This part closes a valve's gearbox against rain and is the upper bearing of its toothed quadrant, which turns through 90° on a 27.9 mm steel journal reaching from 59.5 to 69.5 mm above the valve's flange, with an O-ring at 64 mm. The housing's rim, at 59.6 mm, is a 103 mm circle with a 58 mm wide chamber reaching 69.5 mm back from the journal's axis; it has four M5 holes at (±29, -35) and (±31.5, 32.5) mm and two hardened 4 mm pins at (±46, 0) that stand 5 mm proud, and a 0.5 mm rubber gasket lies on it. In a hard pull the journal pushes sideways with about 6 kN; a pointer of 29 mm radius above must have marks to read against, and 3,000 are needed a year.

Grey cast iron makes a good plain bearing for a greased steel journal, so the cover needs no bush. The lead-in chamfer and the O-ring's groove leave 5.2 mm of bearing length, so 6 kN gives 6,000 / (28 × 5.2) = 41 MPa.

It is sand cast and faced on its joint side. The plate is 4 mm thick; the rim, the screw pads and a 38 mm boss round the bearing go the full 8 mm, where the load and the gasket need them. The joint face sits at 60 mm, which squeezes the gasket from 0.5 to 0.4 mm.

The pins take the side load, since screws in 5.5 mm clearance holes would let the bearing shift. Their holes are reamed to 4.03 mm in the same set-up as the 28 mm bore, so the journal stays true, and they are blind, so no water enters. A chamfer under the bore leads the O-ring in.

Five shallow marks, from about 30 to 38 mm radius, divide the quarter turn into four.

CAD program (FreeCAD, mm):

```python
"""Cover."""

import math
import FreeCAD as App
import Part
from FreeCAD import Vector

DRAFT = 1  # degrees, on the sand castings
TRAVEL = 90
WORM_Z = 33
CASE_D = 104
CASE_TOP = 59.6
CASE_WALL = 4.4
BACK_W = 59
BACK_Y = 70
BAY_W, BAY_Y, POCKET_W = 44, 26.5, 50  # the hollow between the four corner bosses
LEAD_IN = 0.8
COVER_FROM = 60
COVER_TOP = 68
COVER_PLATE = 4
COVER_BOSS = 38
COVER_EDGE = 0.6
COVER_SCREWS = [(-29, -35), (29, -35), (31.5, 32.5), (-31.5, 32.5)]
COVER_HOLE = 5.5
DOWELS = [(-46, 0), (46, 0)]
DOWEL_BOSS = 11
DOWEL_SLIP = 4.03
DOWEL_SLIP_DEPTH = 5.8
TICK_FROM, TICK_TO, TICK_W, TICK_DEPTH, TICKS = 31, 37, 1.587, 0.4, 5
HEAD_JOURNAL = 28

UP = Vector(0, 0, 1)


def drilled(d, z0, z1, point=140):
    """A blind hole from z0 up to z1, with the point of its drill."""
    r = d / 2
    tip = Part.makeCone(r, 0, r / math.tan(math.radians(point / 2)), Vector(0, 0, z1))
    return Part.makeCylinder(r, z1 - z0, Vector(0, 0, z0)).fuse(tip)


def lead_in(d, z, way):
    """The chamfer at the mouth of a bore that runs that way from z."""
    return Part.makeCone(d / 2 + LEAD_IN, d / 2, LEAD_IN, Vector(0, 0, z), Vector(0, 0, way))


def drafted(outline, z, height, draft=0):
    """A solid that stands on an outline at z and narrows by the draft.

    The outline is a counterclockwise list of arcs (x, y, radius, from, to), joined by
    tangent lines. The angles are those of the outward normal; hollow arcs have a negative radius.
    """
    lean = abs(height) * math.tan(math.radians(draft))

    def at(arc, angle, end):
        x, y, r = arc[:3]
        r -= end * lean
        a = math.radians(angle)
        return Vector(x + r * math.cos(a), y + r * math.sin(a), z + end * height)

    faces = []
    rims = ([], [])
    for arc, following in zip(outline, outline[1:] + outline[:1]):
        x, y, r, start, stop = arc
        side = Part.makeLine(at(arc, start, 0), at(arc, start, 1))
        faces.append(side.revolve(Vector(x, y, 0), UP, stop - start))
        for end, rim in enumerate(rims):
            points = [at(arc, angle, end) for angle in (start, (start + stop) / 2, stop)]
            rim.append(Part.Arc(*points).toShape())

        a0, a1 = at(arc, stop, 0), at(arc, stop, 1)
        b0, b1 = at(following, following[3], 0), at(following, following[3], 1)
        if a0.distanceToPoint(b0) > 1e-6:
            faces.append(Part.Face(Part.makePolygon([a0, a1, b1, b0, a0])))
            rims[0].append(Part.makeLine(a0, b0))
            rims[1].append(Part.makeLine(a1, b1))

    faces += [Part.Face(Part.Wire(rim)) for rim in rims]
    skin = Part.Compound(faces)
    skin.sewShape()
    return Part.Solid(skin.Shells[0])


def mirrored(arcs):
    """The arcs of the right side, followed by those of the left."""
    return arcs + [(-x, y, r, 180 - stop, 180 - start) for x, y, r, start, stop in reversed(arcs)]


def case_outline(z):
    """Round the housing at that height."""
    lean = (z - WORM_Z) * math.tan(math.radians(DRAFT))
    back = BACK_Y - lean
    radius = CASE_D / 2 - lean
    side = BACK_W / 2 - lean
    corner = 9 - lean
    neck = 5 + lean
    a = math.degrees(math.acos((side + neck) / (radius + neck)))
    neck_y = math.sqrt((radius + neck) ** 2 - (side + neck) ** 2)
    return mirrored([
        (side + neck, neck_y, -neck, a, 0),
        (side - corner, back - corner, corner, 0, 90),
    ]) + [(0, 0, radius, 180 - a, 360 + a)]


def case_hollow():
    """The housing's mouth: room for quadrant and worm, between four corner bosses and two for the dowels."""
    wall = CASE_WALL + (CASE_TOP - WORM_Z) * math.tan(math.radians(DRAFT))
    back = BACK_Y - wall
    radius = CASE_D / 2 - wall
    r = 4.5
    inner = radius - r  # where the corners against the round wall have their centres

    bay_x = BAY_W / 2 - r
    bay_y = -math.sqrt(inner**2 - bay_x**2)
    bay_a = math.degrees(math.atan2(bay_y, bay_x))

    end_y = BAY_Y - r
    end_x = math.sqrt(inner**2 - end_y**2)
    end_a = math.degrees(math.atan2(end_y, end_x))

    dowel_x = DOWELS[1][0]
    dowel_r = DOWEL_BOSS / 2
    by_x = (inner**2 + dowel_x**2 - (dowel_r + r) ** 2) / (2 * dowel_x)
    by_y = math.sqrt(inner**2 - by_x**2)
    by_a = math.degrees(math.atan2(by_y, by_x))
    dowel_a = math.degrees(math.atan2(by_y, dowel_x - by_x))

    return mirrored([
        (bay_x, bay_y, r, bay_a, 0),
        (BAY_W / 2 + r, -BAY_Y - r, -r, 0, -90),
        (end_x, -end_y, r, -90, -end_a),
        (0, 0, radius, -end_a, -by_a),
        (by_x, -by_y, r, -by_a, dowel_a),
        (dowel_x, 0, -dowel_r, dowel_a, -dowel_a),
        (by_x, by_y, r, -dowel_a, by_a),
        (0, 0, radius, by_a, end_a),
        (end_x, end_y, r, end_a, 90),
        (POCKET_W / 2 + r, BAY_Y + r, -r, 90, 0),
        (POCKET_W / 2 - r, back - r, r, 0, 90),
    ]) + [(0, 0, radius, 180 - bay_a, 360 + bay_a)]


def edges_at(shape, z):
    """The edges that lie at that height."""
    return [e for e in shape.Edges if all(abs(v.Z - z) < 1e-4 for v in e.Vertexes)]


def cover_casting():
    body = drafted(case_outline(CASE_TOP - 15), COVER_TOP, COVER_FROM - COVER_TOP, 2 * DRAFT)
    ceiling = COVER_TOP - COVER_PLATE
    hollow = drafted(case_hollow(), COVER_FROM, ceiling - COVER_FROM, 2 * DRAFT)
    boss = Part.makeCone(COVER_BOSS / 2, COVER_BOSS / 2 + 1, COVER_TOP - COVER_FROM, Vector(0, 0, COVER_FROM))
    casting = body.cut(hollow).fuse(boss).removeSplitter()
    return casting.makeFillet(2, edges_at(casting, ceiling))


cover = cover_casting()
cover = cover.makeChamfer(COVER_EDGE, edges_at(cover, COVER_TOP))

height = COVER_TOP - COVER_FROM
cover = cover.cut(Part.makeCylinder(HEAD_JOURNAL / 2, height, Vector(0, 0, COVER_FROM)))
for x, y in COVER_SCREWS:
    cover = cover.cut(Part.makeCylinder(COVER_HOLE / 2, height, Vector(x, y, COVER_FROM)))
cover = cover.cut(lead_in(HEAD_JOURNAL, COVER_FROM, 1))
for x, y in DOWELS:
    hole = drilled(DOWEL_SLIP, COVER_FROM, COVER_FROM + DOWEL_SLIP_DEPTH)
    cover = cover.cut(hole.translated(Vector(x, y, 0)))

tick = drafted(
    [(TICK_TO, 0, TICK_W / 2, -90, 90), (TICK_FROM, 0, TICK_W / 2, 90, 270)],
    COVER_TOP,
    -TICK_DEPTH,
)
for i in range(TICKS):  # shut to open, in quarters
    cover = cover.cut(tick.rotated(Vector(0, 0, 0), UP, i * TRAVEL / (TICKS - 1)))

result = cover
Part.show(result)
```
